Purge nitrogen passes a small check valve before it meets process gas. Design the moving poppet, which must stop process gas from flowing back into the nitrogen supply.

Heights are from the middle of its O-ring when shut.

- The poppet slides in a 5.2 mm pocket. The pocket ends in a 118° cone round a 3 mm inlet port.
- A 2 x 1 mm O-ring on the poppet seals on that cone.
- A fixed stop with a 2.3 mm bore lies 7.42 mm above. Gas leaves through this bore.
- The poppet lifts 1.2 mm, then meets the stop.
- A spring, 2.8 mm outside, stands between poppet and stop. It is 6.22 mm long when shut and pushes with about 0.25 N.
- Nitrogen flows upward; oxygen or CF4 at up to 10 bar may press back. No lubricant is allowed.
- We need 1,200 a year.

The poppet has to guide itself, hold an O-ring and still let gas through a pocket of 5.2 mm. A 5.1 mm guide at the top almost fills that pocket, so the gas goes through the poppet instead of round it. It passes the 4.3 mm waist, enters a 2 mm cross hole and leaves through the cup. The ring-shaped gap at the waist has 6.7 mm² and the two mouths of the hole 6.3 mm², both more than the 4.2 mm² of the stop's bore.

The 3 mm cup also holds the spring, with 0.2 mm of play. Its floor is 1.2 mm above the O-ring's middle, which gives the spring its 6.22 mm. The top ends 1.2 mm below the stop and so sets the lift.

A 2.7 mm nose keeps the O-ring in its groove and enters the 3 mm port freely. 

It is turned from 316L bar, cross-drilled and electropolished, because it stands in the gas.

The part in OpenSCAD (millimetres):

```openscad
// Check poppet. Its origin is the middle of its O-ring. Gas passes its waist, enters the cross hole and leaves through the cup.

$fn = 96;

TWIN_H = 25;
LEDGE = -9;
SEAT_H = 3.5;
GUIDE_D = 5.1;
CHECK_PORT = 3;
CHECK_RING = [2, 1];
CHECK_Z = 3.58;
CHECK_LIFT = 1.2;
STOP_T = 1.5;
STOP_Z = TWIN_H + LEDGE - SEAT_H - STOP_T;
// from its O-ring
CHECK_WAIST = 4.3;
CHECK_CUP = 3;
CHECK_FLOOR = 1.2;
CHECK_HOLE = 2;
CHECK_HOLE_Z = 2.5;
CHECK_GUIDE_Z = 3.7;

// Half section of a turned piece, from [diameter, z].
module outline(points) {
    polygon([for (p = points) [p[0] / 2, p[1]]]);
}

root = CHECK_RING[0];
cord = CHECK_RING[1];
nose = CHECK_PORT - 0.3;
top = STOP_Z - CHECK_Z - CHECK_LIFT;

module poppet() {
    difference() {
        rotate_extrude()
            outline([
                [0, -1.2], [root, -1.2], [nose, -0.8], [nose, -cord / 2],
                [root, -cord / 2], [root, cord / 2], [CHECK_WAIST, cord / 2],
                [CHECK_WAIST, CHECK_GUIDE_Z], [GUIDE_D, CHECK_GUIDE_Z + 0.4],
                [GUIDE_D, top], [CHECK_CUP, top],
                [CHECK_CUP, CHECK_FLOOR], [0, CHECK_FLOOR]
            ]);
        translate([0, 0, CHECK_HOLE_Z])
            rotate([90, 0, 0])
                cylinder(d = CHECK_HOLE, h = GUIDE_D + 2, center = true);
    }
}

poppet();
```
